- Closes the open side of a chute in which foam balls (23 across, 2 g) drop and roll to a spinning tyre.
- Datum: y from the robot's axle toward the tail; heights from the deck.
- The chute is 25 wide. Its front wall spans y 100 to 105 and is 48 high. Its floor curves down from about 31 at y 105 to 18 at y 116, and the chute is solid below it. The fence stands against its side.
- In the fence's plane the tyre's near edge runs from (120.2, 24.6) to (122.8, 32.2). It turns at 13,000 rpm, and so does its hub's collar just above it, whose near edge runs from (125.3, 31.3) to (126.9, 36.1).
- The motor's flat lies above it, from (129.1, 37.5) to (137.0, 61.2), and stands still.
- Balls enter from the opposite side, rolling at a height of about 50.
- Wanted: one piece.

A 2 g ball needs only a light barrier, so 3 mm card is enough, and a laser cuts the stepped outline directly.

The fence should reach as far toward tyre and motor as it can, because a ball escapes through any wide gap. Beside the tyre its edge runs parallel to the tyre's, about 2 mm away, so that card which bends a little doesn't touch rubber at 13,000 rpm. Only above the collar, and 2 mm clear of it, does it step 6 mm further toward the tail; there it stops 0.5 mm from the motor, which doesn't move.

The foot, from y 100 to 115.8, lies against the solid chute below its floor, and the front edge lies on the chute's front wall. Those two areas take the glue. The top rises from 48 mm at the front to 54 mm. A ball that comes in fast can still hop over it, which I accept.

The part in CadQuery (millimetres):

```python
"""Chute fence. Card on the chute's open side, up to the flywheel and the motor.

It is drawn lying flat: x here is the brief's y, y is the height over the deck, and z is the card's thickness.
"""

import math
import cadquery as cq

CARD = 3
WALL_FRONT, WALL_L = 27.5, 152.4
WALL_BACK = WALL_FRONT + WALL_L
INNER_H = (96, 49)
INNER_FLAT = 12
SLOPE = math.degrees(math.atan((INNER_H[0] - INNER_H[1]) / (WALL_L - INNER_FLAT)))
PLATE_Y = 150
BALL_D = 23
FLYWHEEL_W = 8
FLY_COLLAR_L = 5
SHOOTER_L = 25
SHOOTER_DROP = 2
FLYWHEEL_GAP = 2.1
NIP_DEPTH = SHOOTER_DROP + SHOOTER_L + FLYWHEEL_GAP + FLY_COLLAR_L + FLYWHEEL_W / 2
CHUTE_FRONT = 100
CHUTE_H = 48
HEEL_R = 13
FENCE_H, FENCE_EDGE, FENCE_STEP = 54, (-19.5, -13.5), -27  # its edge clears the flywheel, and over that the motor


def rail_height(y):
    """Height over the deck of the sloping top of the wall that carries the motor."""
    return INNER_H[1] + (WALL_BACK - y) * math.tan(math.radians(SLOPE))


def over_deck(v, w):
    """The y and the height of a point given from that sloping top at PLATE_Y: v down the slope, w square to it."""
    a = math.radians(SLOPE)
    return (
        PLATE_Y + v * math.cos(a) + w * math.sin(a),
        rail_height(PLATE_Y) - v * math.sin(a) + w * math.cos(a),
    )


CHUTE_FLOOR = -NIP_DEPTH - BALL_D / 2

(low, high), slope = FENCE_EDGE, math.tan(math.radians(SLOPE))
foot, step = over_deck(low, CHUTE_FLOOR), over_deck(high, FENCE_STEP)
top = (step[0] + (FENCE_H - step[1]) * slope, FENCE_H)

result = (
    cq.Workplane("XY")
    .polyline([
        (CHUTE_FRONT, 0),
        (foot[0], 0),
        foot,
        over_deck(low, FENCE_STEP),
        step,
        top,
        (CHUTE_FRONT + 2 * HEEL_R, FENCE_H),
        (CHUTE_FRONT, CHUTE_H),
    ])
    .close()
    .extrude(CARD)
)
```
